The front panel closes the front of a record turntable's wooden plinth and surrounds its controls. 3,000 a year.

- Plinth front: 440 mm wide, 60 mm high, with raw plywood edges to hide. Its lowest 6 mm is the edge of the bottom, which is painted black. Datum: middle of its width, top edge.
- Pilot holes for 3 mm countersunk wood screws: 9 mm down at x = ±40 and ±120; 42 mm down at x = ±211.
- Five round push buttons, 7.2 mm across, at x = −72.5, −42.5, −12.5, 17.5 and 153.5, and a potentiometer bush, 7 mm across, at x = −157.5. All are 29.1 mm down. They are carried by a circuit board behind and must not rub.
- The pitch knob's rear face is 5 mm in front of the plinth.
- Handled daily; living-room use; black.

This is a flat, visible piece that needs only holes and clean edges. I saw it from 60 × 4 mm flat bar in 6063-T6, so only the ends need cutting to length. Four millimetres leaves 1 mm behind the pitch knob.

At 443 mm it stands 1.5 mm past the plinth at each side and covers the plywood's ends. It also stands 1 mm above the deck; as it is 60 mm high, the lowest 1 mm of the plinth's front stays uncovered. The bottom's painted edge starts 54 mm down and the panel ends 59 mm down, so no raw plywood shows.

All six control holes are 8.5 mm. That leaves 0.65 mm round each button and 0.75 mm round the potentiometer's bush, for the tolerances between board, deck and panel. One drill does them all.

The six screw holes are 3.2 mm, countersunk to 6.2 mm so the heads sit flush. The outer edges of both faces are broken by 0.4 mm, so they are not sharp to the hand. The four short edges across the thickness are broken by 0.4 mm too: left square, they would be sharp at corners that stand proud of the plinth. Black anodising follows the machining and covers the cut edges too.

The model, in FreeCAD:

```python
"""Front panel. Its y is the height above the floor."""

import FreeCAD as App
import Part
from FreeCAD import Vector

EDGE_BREAK = 0.4
WIDTH = 440
TOP = 72
PLY = 18
RAIL_X = (WIDTH - PLY) / 2
CLEAR = 3.2
SINK = 6.2
PANEL_W, PANEL_H, PANEL_T, PANEL_PROUD = 443, 60, 4, 1
DECK_SCREWS, RAIL_SCREW_Z = (-120, -40, 40, 120), 30
PANEL_SCREWS = [(x, TOP - PLY / 2) for x in DECK_SCREWS] + [(x, RAIL_SCREW_Z) for x in (-RAIL_X, RAIL_X)]
PITCH_X = -157.5
BUTTON_X = [-72.5 + 30 * k for k in range(4)] + [153.5]  # 33, 45, strobe, stop, power
BOARD_T = 1.6
SPACER_H = 3
BOARD_Z = TOP - PLY - SPACER_H
CONTROL_H, CONTROL_HOLE = 6.5, 8.5  # axis of switches and potentiometer below the board
CONTROL_Z = BOARD_Z - BOARD_T - CONTROL_H


panel = Part.makeBox(PANEL_W, PANEL_H, PANEL_T, Vector(-PANEL_W / 2, TOP + PANEL_PROUD - PANEL_H, -PANEL_T))
panel = panel.makeChamfer(EDGE_BREAK, panel.Edges)  # all twelve, so the corners are broken too

down = Vector(0, 0, -1)
holes = [Part.makeCylinder(CONTROL_HOLE / 2, PANEL_T, Vector(x, CONTROL_Z, 0), down) for x in [PITCH_X, *BUTTON_X]]
for x, y in PANEL_SCREWS:
    holes.append(Part.makeCylinder(CLEAR / 2, PANEL_T, Vector(x, y, 0), down))
    holes.append(Part.makeCone(SINK / 2, 0, SINK / 2, Vector(x, y, 0), down))  # 90 degree countersink

result = panel.cut(holes)
Part.show(result)
```
